Overhead hoists in chip plants lift a wafer pod by a square flange on its roof. Design that flange. Sizes are in mm from its centre (x right, y rearward) and down from its top face.

- Outline to SEMI E47.1: 142 square. Notches of 90 degrees, 5 deep, at the middle of each side and at (71,-28), (-50,71) and (-28,-71). A centring cone, 35 across at 45 degrees. Cone and notches are to be checked against the standard.
- Roof: four bosses at (±48,±48), ends 13.5 down, mouths 7.1 across and 1.5 deep, for 4.2 screws. Walls join them, with tops 14 down and 12 wide gaps at (±48,35).
- The hoist may lift under two opposite edges only, with 152 N in all, twice the full weight.
- It must fit one way round only, and nothing may stand above the top.
- Washed at up to 70 °C; water must run off. Surfaces 1e5 to 1e9 ohms.
- Yearly need: 20,000.

Half the hoist's 152 N can hang on one edge, 22 outside the wall that carries it. The plate is 3 thick, so the stress at that wall is 76 × 22 / (142 × 3² / 6) = 8 MPa even without ribs, which is low for polycarbonate. A border 7 deep and short ribs underneath stiffen the overhang.

The flange is injection moulded in carbon-filled dissipative polycarbonate, which brings ribs, cone and bosses in one shot and keeps the surface from holding charge.

A square wall, 2.5 thick, and four bosses reach down to the roof. Spigots 7 across enter the roof bosses' mouths and locate the flange. Two keys drop into the wall gaps at y 35. Turned any other way, they land on the wall and hold the flange 3.5 up.

Screw heads sit in pockets 3.7 deep, below the top. The top face is sunk by 1 inside a 3.5 border; the notches cut through that border, so wash water leaves there. The screw pockets reach 2.7 below the sunk face and on their own would keep water round the heads. So each has a slot 3 wide and 4.5 deep from the top, running from the pocket diagonally outward to 11 from the screw's axis. The plate's underside is 4 down, so the slot opens through it beside the boss.

The model, in FreeCAD:

```python
"""Robotic flange. Here z runs up from the pod's underside; the flange's top face is at z = 337.5."""

import math

import FreeCAD as App
import Part
from FreeCAD import Vector

DRAFT = 1
RIB = 2.5
SIDES = (-1, 1)
CLEAR = 4.5
BOSS_D = 11
HEAD_ROOM = 9
SPIGOT_D, SPIGOT_H = 7, 1.2  # locates a piece in the mouth of a screw boss
DATUM = -1.5  # plane of the load port pins' feet
PEDESTAL = 48
PEDESTAL_Z = 324
ROOF_SCREWS = [(i * PEDESTAL, j * PEDESTAL) for i in SIDES for j in SIDES]
DRAINS, DRAIN_W = [(s * PEDESTAL, 35) for s in SIDES], 12  # gaps in the pedestal's wall, at its low end
FLANGE_W, FLANGE_Z, FLANGE_T, FLANGE_RIM, FLANGE_SINK = 142, DATUM + 339, 3, 7, 3.7
FIELD_IN, FIELD_Z, RING_D = 3.5, FLANGE_Z - 1, 56  # the top is sunk between its border and the ring round the cone
CONE_D, CONE_H, FLANGE_CORNER, FLANGE_NOTCH, FLANGE_RIBS = 35, 12.5, 10, 7, (-39, -15, 15, 39)
NOTCHES = [(0, 0), (90, 0), (180, 0), (270, 0), (0, -28), (90, 50), (270, -28)]  # side and offset: position, then orientation notches
NOTCH_TIP = 0.005  # least radius in the bottom of a notch
SLOT_IN, SLOT_OUT, SLOT_W, SLOT_DEPTH = 4, 11, 3, 4.5  # drains a screw pocket; its ends are measured from the screw's axis

ORIGIN, Z_AXIS = Vector(0, 0, 0), Vector(0, 0, 1)


def post(d, z0, z1, draft=DRAFT):
    """A round boss or cored hole, d across at z0."""
    height = abs(z1 - z0)
    base, axis = Vector(0, 0, z0), Vector(0, 0, 1 if z1 > z0 else -1)
    if draft == 0:
        return Part.makeCylinder(d / 2, height, base, axis)
    return Part.makeCone(d / 2, d / 2 - height * math.tan(math.radians(draft)), height, base, axis)


def pad(length, width, z0, z1):
    """A rib, pad or pocket, length by width at z0."""
    height = abs(z1 - z0)
    x, y, inset = length / 2, width / 2, height * math.tan(math.radians(DRAFT))
    # a wedge narrows along y, so it is turned to stand up or hang down
    wedge = Part.makeWedge(-x, 0, -y, inset - y, inset - x, x, height, y, y - inset, x - inset)
    wedge.rotate(ORIGIN, Vector(1, 0, 0), 90 if z1 > z0 else -90)
    wedge.translate(Vector(0, 0, z0))
    return wedge


def plate(width, corner, z0, z1):
    """A square pad with chamfered corners."""
    diagonal = math.sqrt(2) * (width - corner)
    return pad(width, width, z0, z1).common(pad(diagonal, diagonal, z0, z1).rotated(ORIGIN, Z_AXIS, 45))


def notch(width, z0, z1):
    """A V notch in an edge at x = 0, widening from z0 to z1 round its tip."""
    root = math.sqrt(2)
    centre = NOTCH_TIP * root - width / root
    wires = []
    for z, r in ((z0, NOTCH_TIP), (z1, NOTCH_TIP + abs(z1 - z0) * math.tan(math.radians(DRAFT)))):
        mouth = 1 - centre + r * root
        a, b = Vector(1, mouth, z), Vector(1, -mouth, z)
        p, q = Vector(centre - r / root, r / root, z), Vector(centre - r / root, -r / root, z)
        wires.append(Part.Wire([
            Part.LineSegment(a, p).toShape(),
            Part.Arc(p, Vector(centre - r, 0, z), q).toShape(),
            Part.LineSegment(q, b).toShape(),
            Part.LineSegment(b, a).toShape(),
        ]))
    return Part.makeLoft(wires, True, True)


def flange_outline(inset, z0, z1):
    outline = plate(FLANGE_W - 2 * inset, FLANGE_CORNER - 0.6 * inset, z0, z1)
    cutter = notch(FLANGE_NOTCH + 2 * inset, z0, z1)
    for side, y in NOTCHES:
        outline = outline.cut(cutter.translated(Vector(FLANGE_W / 2, y, 0)).rotated(ORIGIN, Z_AXIS, side))
    return outline


def at(places, shape):
    return [shape.translated(Vector(x, y, 0)) for x, y in places]


half, under = FLANGE_W / 2, FIELD_Z - FLANGE_T
# it drains through the notches
field = plate(FLANGE_W - 2 * FIELD_IN, FLANGE_CORNER - 2, FLANGE_Z, FIELD_Z)
field = field.cut(post(RING_D, FLANGE_Z, FIELD_Z, -DRAFT))

flange = flange_outline(0, FLANGE_Z, FLANGE_Z - FLANGE_RIM)
flange = flange.cut(flange_outline(FLANGE_T, FLANGE_Z - FLANGE_RIM, under))
rib = pad(half - PEDESTAL - 1, 1.8, under, FLANGE_Z - FLANGE_RIM)
flange = flange.fuse([
    rib.translated(Vector((half + PEDESTAL - 1) / 2, y, 0)).rotated(ORIGIN, Z_AXIS, a)
    for a in range(0, 360, 90) for y in FLANGE_RIBS
]).removeSplitter()
flange = flange.fuse(pad(2 * PEDESTAL + RIB, 2 * PEDESTAL + RIB, under, PEDESTAL_Z))
flange = flange.cut(pad(2 * PEDESTAL - RIB, 2 * PEDESTAL - RIB, PEDESTAL_Z, under))
# keys that enter the drains, so that it fits one way round only
flange = flange.fuse(at(DRAINS, pad(2, DRAIN_W - 2, PEDESTAL_Z + 1, PEDESTAL_Z - 4))).removeSplitter()
flange = flange.cut(field)
flange = flange.fuse(post(CONE_D, under, FLANGE_Z - CONE_H - 1.5, 45)).removeSplitter()  # centring cone for the hoist
flange = flange.cut(post(CONE_D, FLANGE_Z, FLANGE_Z - CONE_H - 1, 45))
flange = flange.cut(post(CONE_D - 2 * CONE_H, FLANGE_Z, under - CONE_H, 0))

flange = flange.fuse(at(ROOF_SCREWS, post(HEAD_ROOM + 5, under, FLANGE_Z - FLANGE_RIM))).removeSplitter()
flange = flange.fuse(at(ROOF_SCREWS, post(BOSS_D, under, PEDESTAL_Z))).removeSplitter()
flange = flange.fuse(at(ROOF_SCREWS, post(SPIGOT_D, PEDESTAL_Z, PEDESTAL_Z - SPIGOT_H))).removeSplitter()
flange = flange.cut(at(ROOF_SCREWS, post(HEAD_ROOM, FLANGE_Z, FLANGE_Z - FLANGE_SINK)))
# slots that drain the screw pockets, diagonally outward and through the plate beside the bosses
slot = pad(SLOT_OUT - SLOT_IN, SLOT_W, FLANGE_Z, FLANGE_Z - SLOT_DEPTH).translated(Vector((SLOT_IN + SLOT_OUT) / 2, 0, 0))
flange = flange.cut([
    slot.rotated(ORIGIN, Z_AXIS, math.degrees(math.atan2(y, x))).translated(Vector(x, y, 0))
    for x, y in ROOF_SCREWS
])
flange = flange.cut(at(ROOF_SCREWS, post(CLEAR, FLANGE_Z, PEDESTAL_Z - SPIGOT_H, 0)))

result = flange.removeSplitter()
Part.show(result)
```
